Needed: the first segment of a prosthetic middle finger, between palm and middle segment. One cord on the palm side closes the finger. The knuckle should move before the next joint does.

All sizes are from the knuckle's hinge line, y to the tip, z to the palm side.
- Next hinge parallel at y = 24. Width 16.5 mm at the knuckle, 17.5 at the next joint. Flat back at z = -6.
- Both joints close by 90 degrees; the palm's stop face takes 40 of the first, the next segment's face 45 of the second.
- Flexible strips, 10 × 2 mm at the knuckle and 11 × 2.5 mm at the next joint, are centred at z = -0.8 and reach 10 mm past each hinge. Each has a 2.5 × 6 mm pin from the back, 5.5 mm from the hinge.
- The palm has sockets of 2.7 mm radius on the hinge line; the next segment has heels of 2.5 mm.
- Cord: 0.8 mm, at most 120 N, turning 13 mm up the palm's stop face and 9.5 mm up the next segment's.

The knuckle leads if the cord has a longer arm there, so I put its turning lip as high as the segment allows. With my stop faces at 50 and 45 degrees and the top rounded off 9.5 mm above the hinges, the near face ends about 13.3 mm up. The lip's centre sits at 13 mm, level with the palm's. Half closed, the cord then acts on 13 × cos 22.5° - 2.4 = 9.6 mm; at the far joint, with the lip 9.5 mm up, it has 6.4 mm.

Both lips have a radius of 2 mm, and a 2 mm wide slot joins them above the strips.

The segment is short for two strips: their pockets end 3.8 mm apart. Heels of 2.5 mm radius at the knuckle and sockets of 2.7 mm at the far end take most of the cord's thrust off the rubber.

PA12 powder printing makes the pockets, the slot and the pin holes in one go, without supports, with the flat back down.

The part in build123d (millimetres):

```python
"""Middle proximal."""

from bisect import bisect
from functools import cache
from itertools import accumulate
from math import cos, hypot, pi, radians, sin, sqrt, tan
from build123d import *

LEAD_IN = 0.4
BACK = -6
KEEL = -7.5
FINGER_FULL = 3.2
THENAR_SLOPE, HOLLOW_SLOPE = 13, 28  # widths of the hollow's two sides
DIGITS = {  # knuckle, splay, segment lengths, widths at root, joints and tip, heights of the pads
    "index": dict(at=(-27.5, 106), splay=-5, lengths=(23, 27, 21), widths=(18.5, 17, 15.5, 13), pads=(9, 11, 10)),
    "middle": dict(at=(-3, 105.5), splay=3, lengths=(24, 30, 24.5), widths=(16.5, 17.5, 16, 14.5), pads=(9.5, 11.5, 10.5)),
    "ring": dict(at=(20, 100), splay=9, lengths=(27, 25, 23), widths=(17.5, 16.5, 15, 13), pads=(10.5, 10.5, 10)),
    "little": dict(at=(39, 90.5), splay=12, lengths=(27.5, 21, 17.5), widths=(14, 15, 14, 12.5), pads=(10, 9, 9)),
    "thumb": dict(at=(-65, 57), splay=-64, lengths=(33, 27), widths=(26, 19, 16.5), pads=(12, 11))}
FINGERS = ("index", "middle", "ring", "little")
STUB, STUB_TOP, TIP_ROUND, PAD_ROUND, SHOULDER = 16, 9, 6, 8, 1.5
TIP_FLAT, TIP_Z = 0.4, 2.5  # what is left of the section at a fingertip, and the height of its middle
PINCH_FLATS = {"thumb": (65, 15, 5), "index": (-50, 35, 2)}  # roll from the palm side toward the other tip, pitch toward its own end, distance from the middle of that end
THUMB_WAIST = (13, 21)  # how far along the first segment, width there
FINGER_NOTCHES = ((40, 50), (45, 45), (35, 35))
THUMB_NOTCH = (45, 45)
SLIT, CREASE, LEDGE_Z, LEDGE_LIP = 0.2, 1.2, -3, -2.6  # the backs of two segments meet as the opening stop
HEEL_R, HEEL_PLAY = 2.5, 0.2
WEB, WEB_Z, WEB_PLAY = 6, -0.8, 0.4  # a flexure's free length; this far behind the hinge it has that length both straight and shut
TAB, TAB_PLAY, TAB_CORNER, TAB_ROOT, TAB_PITCH = 7, 0.1, 1, 0.7, 28  # its bonded tabs
PIN_D, PIN_L, PIN_AT, PIN_SUNK = 2.5, 6, 5.5, 1.7  # a pin from the back of the hand locks each tab
FLEXURES = {  # web width, tab width, tabs a side, sheet
    "knuckle": (10, 10, 1, 2), "wide": (11, 11, 1, 2.5), "narrow": (8, 8, 1, 2.5), "pinch": (9, 9, 1, 3), "thumb": (13, 13, 1, 3), "root": (36, 8, 2, 2)}
FLEXURE_AT = {"index": ("knuckle", "wide", "pinch"), **dict.fromkeys(("middle", "ring"), ("knuckle", "wide", "narrow")), "little": ("narrow",) * 3, "thumb": ("thumb",) * 2}
CAP_T, CAP_RIM = 1, 1.5  # a cap's wall, and its rim beyond the notch
GRIP_PADS = {"finger": (10.5, 7, 1.5, 1.5), "thumb": (14, 12, 3, 1.5), "palm": (21, 29, 6, 2)}  # width, length, corner, sheet
GRIP_PROUD = 0.3
GRIP_PLAY = 0.15
SLOT_W = 2
SLOT_FLOOR = 0.8
TIP_BORE = 1.6
LIP_R = 2
LIP_AT = {**dict.fromkeys(FINGERS, (13, 9.5, 7)), "index": (13, 9.5, 6), "little": (13, 8.5, 7), "thumb": (8.5, 7)}
STOP_D = 3.5
STOP_L = 4
STOP_PROUD = {"index": 1.6, "middle": -0.4, "ring": 1.6, "little": -0.4, "thumb": -0.4}
STOP_TILT = {"index": 13}  # toward the nail, which keeps this cup behind the rubber that pinches
PUSH_FIT = 0.2
ON_BASE = (Align.CENTER, Align.CENTER, Align.MIN)
FAR = 150  # reach of a cut that goes right through


def point(frame, *xyz):
    return (frame * Pos(*xyz)).position


def way(frame, *xyz):
    return (point(frame, *xyz) - frame.position).normalized()


def notch(digit, k):
    return THUMB_NOTCH if digit == "thumb" else FINGER_NOTCHES[k]


def on_face(side, lean, reach, depth=0.0, x=0.0):
    """A point in a joint's frame, reach up a notch's face and depth behind it; side is 1 for the face toward the tip."""
    a = radians(lean)
    return Vector(x, side * (reach * sin(a) + depth * cos(a)), reach * cos(a) - depth * sin(a))


def lips(digit, k):
    """The centres of the two lips at a digit's k-th hinge, in its frame."""
    return [on_face(side, lean, LIP_AT[digit][k]) for side, lean in zip((-1, 1), notch(digit, k))]


def row_at(rows, s, run):
    """The row at s on curves that pass through the given rows and never overshoot them."""
    steps = [b - a for a, b in zip(run, run[1:])]
    rates = [[(v - u) / h for u, v in zip(a, b)] for a, b, h in zip(rows, rows[1:], steps)]
    slopes = [rates[0], *([2 * p * q / (p + q) if p * q > 0 else 0 for p, q in zip(a, b)] for a, b in zip(rates, rates[1:])), rates[-1]]
    k = min(bisect(run, s), len(steps)) - 1
    t, h = (s - run[k]) / steps[k], steps[k]
    return [(1 + 2 * t) * (1 - t) ** 2 * a + t * (1 - t) ** 2 * h * p + t * t * (3 - 2 * t) * b + t * t * (t - 1) * h * q
            for a, b, p, q in zip(rows[k], rows[k + 1], slopes[k], slopes[k + 1])]


def evenly(rows, count):
    """Rows at even steps, since a loft through uneven sections bulges."""
    run = [0, *accumulate(hypot(b[0] - a[0], max(abs(v - u) for u, v in zip(a[1:4], b[1:4]))) for a, b in zip(rows, rows[1:]))]
    return [row_at(rows, run[-1] * k / (count - 1), run) for k in range(count)]


def oval(y, left, right, low, high, mid, full, count=24, seam=-1, hollow=(0, 0)):
    """A section across y, widest at mid; hollow: place and depth of a dip in its top."""
    points = []
    for k in range(count):
        u, v = -seam * sin(2 * pi * k / count), seam * cos(2 * pi * k / count)
        r = (abs(u) ** full + abs(v) ** full) ** (-1 / full)
        x = (left + right) / 2 + (right - left) / 2 * u * r
        off = (x - hollow[0]) / (THENAR_SLOPE if x < hollow[0] else HOLLOW_SLOPE)
        top = high - hollow[1] / (1 + off * off) ** 2
        points.append(Vector(x, y, mid + v * r * (top - mid if v > 0 else mid - low)))
    return Face(Wire([Edge.make_spline(points, periodic=True, parameters=list(range(count + 1)))]))


def lofted(sections, ruled=False):
    with BuildPart() as body:
        loft(sections, ruled=ruled)
    return body.part


@cache
def digit_skin(digit, inset=0):
    """A whole digit before it is notched, from its stub in the palm to its round tip; less inset all round."""
    d = DIGITS[digit]
    stations = [0, *accumulate(d["lengths"])]
    tip, tops = stations.pop() - inset, [pad + SHOULDER for pad in d["pads"]]
    rows = [(s, w - 2 * inset, KEEL + 2 * inset, max(tops[max(k - 1, 0):k + 1]) - inset) for k, (s, w) in enumerate(zip(stations, d["widths"]))]
    if digit == "thumb":
        rows = [(-WEB, rows[0][1] + 2, *rows[0][2:]), rows[0], (*THUMB_WAIST, *rows[0][2:]), *rows[1:]]
    else:
        rows.insert(0, (-STUB, d["widths"][0] - 3, KEEL, STUB_TOP))
    width, low, high = d["widths"][-1] - 2 * inset, BACK + 1 + inset, d["pads"][-1] - 1 - inset
    for f in (1, 0.95, 0.85, 0.7, 0.55, TIP_FLAT):
        rows.append((tip - (TIP_ROUND - inset) * (1 - sqrt(1 - f * f) / sqrt(1 - TIP_FLAT ** 2)), width * f, TIP_Z + (low - TIP_Z) * f, TIP_Z + (high - TIP_Z) * f))
    return lofted([oval(s, -w / 2, w / 2, low, high, (low + high) / 2, FINGER_FULL) for s, w, low, high in evenly(rows, 30)])


def notch_side(lean, rise):
    """One side of a joint in side view, from the back of the hand up to rise on the notch face."""
    slope = tan(radians(lean))
    return [(SLIT / 2 + CREASE, BACK), (SLIT / 2, BACK + CREASE), (SLIT / 2, SLIT / 2 / slope), (rise * slope, rise)]


def blind_hole(d, depth):
    """A hole along z, with a lead-in at z = 0."""
    with BuildPart() as hole:
        Cylinder(d / 2, depth, align=ON_BASE)
        Cone(d / 2 + LEAD_IN, d / 2, LEAD_IN, align=ON_BASE)
    return hole.part


def pin_spots(kind):
    count = FLEXURES[kind][2]
    return [((k - (count - 1) / 2) * TAB_PITCH, side * PIN_AT) for side in (-1, 1) for k in range(count)]


def pocket(kind):
    """Room for a flexure: its web's window between the heels, its tabs and their glue with a lead-in at each mouth, and the holes of their pins."""
    web, tab, count, sheet = FLEXURES[kind]
    with BuildSketch() as mouth:
        Rectangle(tab + 2 * TAB_PLAY, WEB + 2 * (TAB + TAB_PLAY))
        chamfer(mouth.vertices(), TAB_CORNER)
        if tab < web:
            RectangleRounded(tab + 2 * (TAB_PLAY + TAB_ROOT), WEB + 2 * LEAD_IN, TAB_ROOT)
        else:
            RectangleRounded(web + 2 * WEB_PLAY, WEB + 2 * LEAD_IN, LEAD_IN)
    with BuildPart() as room:
        with BuildSketch(Plane.XY.offset(WEB_Z)):
            with GridLocations(TAB_PITCH, 0, count, 1):
                add(mouth.sketch)
        extrude(amount=sheet / 2 + TAB_PLAY, both=True)
        with BuildSketch(Plane.YZ):
            Polygon((-WEB / 2, LEDGE_LIP), (0, LEDGE_Z), (WEB / 2, LEDGE_LIP), (WEB / 2, WEB), (-WEB / 2, WEB), align=None)
        extrude(amount=web / 2 + WEB_PLAY, both=True)
        with Locations(*[(x, y, BACK) for x, y in pin_spots(kind)]):
            add(blind_hole(PIN_D + PUSH_FIT, PIN_L + PIN_SUNK))
    return room.part


def slot_floor(kind):
    return WEB_Z + FLEXURES[kind][3] / 2 + TAB_PLAY + SLOT_FLOOR


def slot(near, far, floor, end, aslant=False):
    """A cord's slot through a segment, under a roof that runs from lip to lip; near and far: their centres in side view.
    Where the cord comes in aslant, the slot's side turns out on the lips' radius too."""
    with BuildPart() as room:
        with BuildSketch(Plane.YZ):
            Polygon((0, floor), (end, floor), (end, far.Y), far, near, (0, near.Y), align=None)
            SlotCenterPoint((near + far) / 2, far, 2 * LIP_R, mode=Mode.SUBTRACT)
        extrude(amount=SLOT_W / 2 + LIP_R * aslant, both=True)
        if aslant:
            with BuildSketch(Plane.XY.offset(BACK)):
                with Locations((SLOT_W / 2, 0)):
                    Rectangle(2 * LIP_R, end, align=Align.MIN)
                with Locations((-SLOT_W / 2 - LIP_R, near.X)):
                    SlotCenterPoint((0, end / 2), (0, end), 2 * LIP_R)
            extrude(amount=FAR, mode=Mode.SUBTRACT)
    return room.part


def grip_pad(kind, play=0.0, over=0.0):
    """A rubber pad under z = 0 or, with play and over, its recess."""
    width, length, corner, sheet = GRIP_PADS[kind]
    with BuildPart() as part:
        with BuildSketch(Plane.XY.offset(-sheet)):
            RectangleRounded(width + 2 * play, length + 2 * play, corner + play)
        extrude(amount=sheet + over)
    return part.part


def on_wrist(x, z, y=0.0, toward=1):
    """A frame on the hand's wrist face whose z points to the fingers, or away from them."""
    return Pos(x, y, z) * Rot(-90 * toward, 0, 0)


def crown(digit, k):
    """Where a segment's two notch faces would meet, the radius that rounds them off, and how far along its top lies."""
    length, pad = DIGITS[digit]["lengths"][k], DIGITS[digit]["pads"][k]
    near, far = radians(notch(digit, k)[1]), radians(notch(digit, k + 1)[0])
    crest = length / (tan(near) + tan(far))
    radius = (crest - pad) / (cos((near - far) / 2) / sin((near + far) / 2) - 1)
    return crest, radius, (pad - radius) * tan(near) + radius / cos(near)


PADDED = {"thumb": 0, **dict.fromkeys(FINGERS, 1)}  # the segment of each digit that has a pad


def pad_place(digit):
    """The face of a digit's pad, on its segment."""
    return Pos(0, crown(digit, PADDED[digit])[2], DIGITS[digit]["pads"][PADDED[digit]] + GRIP_PROUD)


def pinch_flat(digit, inset=0):
    """The plane of a tip's flat on its segment, facing outward."""
    roll, pitch, out = PINCH_FLATS[digit]
    facing = way(Rot(0, roll, 0) * Rot(-pitch, 0, 0), 0, 0, 1)
    return Plane(Vector(0, DIGITS[digit]["lengths"][-1], TIP_Z) + facing * (out - inset), z_dir=facing)


@cache
def segment(digit, k):
    """The outside of a digit's k-th segment, with its own hinge at the origin."""
    d = DIGITS[digit]
    length, near = d["lengths"][k], notch(digit, k)[1]
    skin = Pos(0, -sum(d["lengths"][:k])) * digit_skin(digit)
    last = k == len(d["lengths"]) - 1
    if last:
        crest, radius = d["pads"][k] + SHOULDER + 1, PAD_ROUND
        corners = [*notch_side(near, crest), (length + 2, crest), (length + 2, BACK)]
    else:
        crest, radius, _ = crown(digit, k)
        corners = [*notch_side(near, crest), *[(length - s, z) for s, z in notch_side(notch(digit, k + 1)[0], crest)[-2::-1]]]
    with BuildPart() as part:
        with BuildSketch(Plane.YZ) as side:
            Polygon(*corners[::-1], align=None)
            fillet(side.vertices().group_by(Axis.Y)[-1].sort_by(Axis.X)[0], radius)
            Circle(HEEL_R)
            if not last:
                with Locations((length, 0)):
                    Circle(HEEL_R + HEEL_PLAY, mode=Mode.SUBTRACT)
        extrude(amount=max(d["widths"]), both=True)
        add(skin, mode=Mode.INTERSECT)
        if last and digit in PINCH_FLATS:
            split(bisect_by=pinch_flat(digit), keep=Keep.BOTTOM)
    return part.part


@cache
def cap_room(digit):
    """All that lies outside the core of a last segment, from its cap's rim on."""
    d = DIGITS[digit]
    core = Pos(0, -sum(d["lengths"][:-1])) * digit_skin(digit, CAP_T)
    if digit in PINCH_FLATS:
        core = split(core, pinch_flat(digit, CAP_T), Keep.BOTTOM)
    rim = d["pads"][-1] * tan(radians(notch(digit, len(d["lengths"]) - 1)[1])) + CAP_RIM
    room = slab(rim, FAR / 2)
    with BuildPart() as part:
        add(room)
        add(core, mode=Mode.SUBTRACT)
    return part.part


def tip_bore(digit):
    """A frame where a last segment's bore passes the end of its pocket, z pointing out of the tip."""
    return on_wrist(0, TIP_Z, WEB / 2 + TAB) * Rot(-STOP_TILT.get(digit, 0), 0, 0)


def stop_seat(digit):
    """A frame on the floor of a cord stop's seat, on the last segment."""
    return tip_bore(digit) * Pos(0, 0, DIGITS[digit]["lengths"][-1] - WEB / 2 - TAB + STOP_PROUD[digit] - STOP_L)


def slab(y0, y1):
    with BuildPart() as part:
        with Locations((0, (y0 + y1) / 2, 0)):
            Box(FAR, abs(y1 - y0), FAR)
    return part.part


digit = "middle"
k = 0

length, kinds = DIGITS[digit]["lengths"][k], FLEXURE_AT[digit]
outside, near = segment(digit, k), Vector(*tuple(lips(digit, k)[1])[1:])
rooms, last = [pocket(kinds[k])], k == len(kinds) - 1
if last:
    end = WEB / 2 + TAB - 1
    rooms += [slot(near, Vector(end + 1, TIP_Z + TIP_BORE + LIP_R), slot_floor(kinds[k]), end), cap_room(digit)]
else:
    far = Vector(length, 0) + Vector(*tuple(lips(digit, k + 1)[0])[1:])
    rooms += [slot(near, far, max(map(slot_floor, kinds[k:k + 2])), length, digit == "thumb"), Pos(0, length) * pocket(kinds[k + 1])]
if k == PADDED[digit]:
    rooms.append(pad_place(digit) * grip_pad("thumb" if digit == "thumb" else "finger", GRIP_PLAY, 1))
with BuildPart() as part:
    add(outside)
    for room in rooms:
        add(room, mode=Mode.SUBTRACT)
    if last:
        with Locations(tip_bore(digit) * Pos(0, 0, -LIP_R)):
            Cylinder(TIP_BORE / 2, length, align=ON_BASE, mode=Mode.SUBTRACT)
        with Locations(stop_seat(digit)):
            Cylinder((STOP_D + PUSH_FIT) / 2, 2 * STOP_L, align=ON_BASE, mode=Mode.SUBTRACT)

result = part.part
```
